Inside a robot's forearm, a gear wheel at the rear drives a reducer at the front through this part. Both have splined hubs, module 1.5 with 38 teeth, Ø60 mm over the tips of the male spline. Taking the rear hub's rear face as zero, the hubs lie from 0 to 30 mm and from 562 to 594 mm, where the front one steps down to a Ø54.2 mm bore. A Ø35 mm shaft runs through the middle at another speed. The part is slid in from the front through a Ø80 mm seal, before the reducer goes on, and nothing else may be needed to hold it in place. It carries 26 Nm, 40 Nm at peak, both ways at 1,600 rpm, and must not push on either hub's bearings. 300 a year.

The spline sets the outside at Ø60, and the shaft in the middle asks for a hollow one. A bright 42CrMo4 tube with a Ø48 bore gives a 6 mm wall and 6.5 mm of air round the inner shaft, and its surfaces can stay as bought, except at the splines. A bright tube of this size may be 0.25 mm over, and the hubs' splines are only Ø60.2 at their roots, so each end is turned to Ø60 at most before it is hobbed. It is sawn to 592 mm, faced and chamfered.

Each end has 16 mm of hobbed spline. Behind it the hob runs out into a Ø53 neck, which ends in a shoulder 30.75 mm from the tube's end. Each hub covers 30 mm of the tube, so each shoulder stands 0.75 mm off its hub: the tube floats 1.5 mm in all, presses on neither bearing, and cannot work its way out. Even when it is fully forward, its end stays 1.25 mm short of the step in the front hub.

The neck is the weakest place, with 2.5 mm of wall. At 40 Nm it sees about 4 MPa in torsion, so strength decides nothing here. A lead-in 1.5 mm deep and 2.5 mm long helps the spline find a hub that nobody can see.

The part in FreeCAD (millimetres):

```python
"""J4 tube. It lies along z, front end up, and the rear hub's rear face is at z = 270."""

import FreeCAD as App
import Part
from FreeCAD import Vector
from math import acos, cos, degrees, pi, radians, sin, tan

PRESSURE_ANGLE = radians(20)


def polar(radius, angle, z):
    return Vector(radius * cos(radians(angle)), radius * sin(radians(angle)), z)


class Teeth:
    """Involute teeth of a gear or a spline."""

    def __init__(self, module, count, backlash=0.05):
        self.module = module
        self.count = count
        self.backlash = backlash

    @property
    def radius(self):
        return self.module * self.count / 2

    @property
    def tip(self):
        return self.module * (self.count + 2)

    @property
    def relief(self):
        """The neck into which the hob runs out."""
        return self.module * (self.count - 2.5) - 0.2

    def half_angle(self, r):
        """Half a tooth's thickness at radius r, in degrees."""
        roll = acos(min(self.radius * cos(PRESSURE_ANGLE) / r, 1))
        at_pitch = (pi * self.module / 2 - self.backlash) / (2 * self.radius)
        return degrees(at_pitch + tan(PRESSURE_ANGLE) - PRESSURE_ANGLE - tan(roll) + roll)


J4_SPLINE = Teeth(1.5, 38, 0.03)
SPLINE_LENGTH, HUB_LENGTH, SPLINE_LEAD = 16, 30, (1.5, 2.5)  # the lead-in's width and length
NECK_END = HUB_LENGTH + 0.75  # of the neck for the hob; each hub covers 30 mm of the tube, so the necks' shoulders leave it 1.5 mm of float
J4_TUBE = (270, 862, 48)


def cut_teeth(blank, teeth, z0, z1):
    """Cuts involute teeth; one stands on +x."""
    z0, z1 = min(z0, z1), max(z0, z1)
    root, tip = teeth.radius - 1.25 * teeth.module, teeth.tip / 2 + 0.1
    foot = max(root, teeth.radius * cos(PRESSURE_ANGLE))
    pitch, edges = 360 / teeth.count, []
    for k in range(teeth.count):
        def flank(tooth, side):
            return [polar(r, tooth * pitch + side * teeth.half_angle(r), z0) for r in (root, foot, (foot + tip) / 2, tip)]

        rising, falling, following = flank(k, -1), flank(k, 1), flank(k + 1, -1)
        if foot > root:
            edges.append(Part.makeLine(rising[0], rising[1]))
        edges.append(Part.Arc(*rising[1:]).toShape())
        edges.append(Part.makeLine(rising[3], falling[3]))
        edges.append(Part.Arc(falling[3], falling[2], falling[1]).toShape())
        if foot > root:
            edges.append(Part.makeLine(falling[1], falling[0]))
        edges.append(Part.makeLine(falling[0], following[0]))
    toothed = Part.Face(Part.Wire(edges)).extrude(Vector(0, 0, z1 - z0))
    gaps = Part.makeCylinder(tip + 1, z1 - z0, Vector(0, 0, z0)).cut(toothed)
    return blank.cut(gaps)


sizes = J4_TUBE
spline = J4_SPLINE

(start, end, bore), (wide, long), tip = sizes, SPLINE_LEAD, spline.tip / 2
ends = ((start, 1), (end, -1))

shaft = Part.makeCylinder(tip, end - start, Vector(0, 0, start))
shaft = shaft.cut(Part.makeCylinder(bore / 2, end - start, Vector(0, 0, start)))
for z, way in ends:
    inward = Vector(0, 0, way)
    neck_start, neck_length = Vector(0, 0, z + way * SPLINE_LENGTH), NECK_END - SPLINE_LENGTH
    neck = Part.makeCylinder(2 * tip, neck_length, neck_start, inward)
    neck = neck.cut(Part.makeCylinder(spline.relief / 2, neck_length, neck_start, inward))
    shaft = shaft.cut(neck)

    lead = Part.makeCylinder(2 * tip, 2 * long, Vector(0, 0, z), inward)
    lead = lead.cut(Part.makeCone(tip - wide, tip + wide, 2 * long, Vector(0, 0, z), inward))
    shaft = shaft.cut(lead)

# half a pitch puts the seams of the round faces in gaps, so that each tooth's top stays whole
shaft.rotate(Vector(0, 0, 0), Vector(0, 0, 1), 180 / spline.count)
for z, way in ends:
    shaft = cut_teeth(shaft, spline, z, z + way * SPLINE_LENGTH)

result = shaft
Part.show(result)
```
